Two of these set the test states on a hand-held mains tester, often in gloved hands. Each sits on a rotary switch with six positions 30° apart. Measured in mm from the panel's face, the 6 shaft is flatted to 4.5 from 7 up to its end at 16.5, and the flat faces away from the chosen position. Below that, a 9 bush stands 2.5 high, with a nut round it that is 11 across flats and 2 high. Panel marks begin at a radius of 10.3, and the other knob's shaft is 33 away. Turning against the switch's end stop can take 0.15 N·m. It must show where it points, go on by hand at the end of assembly, and leave no metal to touch.

A push fit with no grub screw leaves no metal outside and takes a second to mount. I mould the knob in PA6 V0, which is tough enough for ribs that crush.

The flat carries the torque: 150 N·mm at its edge, 2.6 mm off centre, is 58 N. Four ribs, 0.8 mm wide, are 0.125 mm too tight on the shaft and take up the play. They grip over the last 5 mm; the first 3.5 mm is a wider lead-in, so the knob starts straight.

The foot is 17.5 mm across and stops about 1.5 mm short of the marks, with 0.6 mm of air above the panel. It is hollow, 14 mm wide, to hide the nut, whose corners measure 12.7 mm.

Above it rises a slimmer grip to 19 mm, with six flutes for the fingers and at least 2 mm of wall. A line 1 mm wide is sunk 0.4 mm into the top as the pointer.

The part in build123d (millimetres):

```python
"""Knob."""

from build123d import *

DRAFT = 1
KNOB_H = 19
KNOB_GAP, SKIRT_H = 0.6, 4.5
SHAFT_D = 6
FLAT_Z = 7
SHAFT_TOP = 16.5
SHAFT_FLAT = 1.5
RIB_W, RIB_GRIP, PLAY = 0.8, 0.25, 0.2


def turned(*corners):
    """A solid about Z through corners (diameter, z)."""
    with BuildPart() as solid:
        with BuildSketch(Plane.XZ):
            Polygon(*[(d / 2, z) for d, z in corners], align=None)
        revolve(axis=Axis.Z)
    return solid.part


def shaft_section(d, flat=SHAFT_FLAT):
    with BuildSketch() as section:
        Circle(d / 2)
        if flat:
            with Locations((flat, 0)):
                Rectangle(d, 2 * d, mode=Mode.INTERSECT)
    return section.sketch


def ribbed_bore(d, flat):
    """A seat that clears its shaft and grips it with four crush ribs."""
    with BuildSketch() as bore:
        add(shaft_section(d + PLAY, flat))
        with PolarLocations(0, 2, angular_range=180):
            Rectangle(2 * d, RIB_W, mode=Mode.SUBTRACT)
        add(shaft_section(d - RIB_GRIP, flat))
    return bore.sketch


with BuildPart() as knob:
    add(turned((0, KNOB_H), (11.5, KNOB_H), (13.5, SKIRT_H + 1), (17, SKIRT_H - 0.5), (17.5, KNOB_GAP), (14, KNOB_GAP), (13.8, 2.5),
               (9, 3.5), (8.5, FLAT_Z + 1), (0, FLAT_Z + 1)))
    fillet(knob.edges().group_by(Axis.Z)[-1], 0.8)
    with PolarLocations(10.2, 6, 30):
        add(turned((0, SKIRT_H + 1), (7.4, SKIRT_H + 1), (10, KNOB_H), (0, KNOB_H)), mode=Mode.SUBTRACT)
    for section, depth, draft in ((shaft_section(SHAFT_D + 2 * PLAY), 4.5, DRAFT), (ribbed_bore(SHAFT_D, SHAFT_FLAT), SHAFT_TOP - FLAT_Z, 0)):
        with BuildSketch(Plane.XY.offset(FLAT_Z)):  # lead-in and seat
            add(section)
        extrude(amount=depth, taper=draft, mode=Mode.SUBTRACT)
    with Locations((4.5, 0, KNOB_H)):
        Box(6, 1, 0.8, mode=Mode.SUBTRACT)  # index line

result = knob.part
```
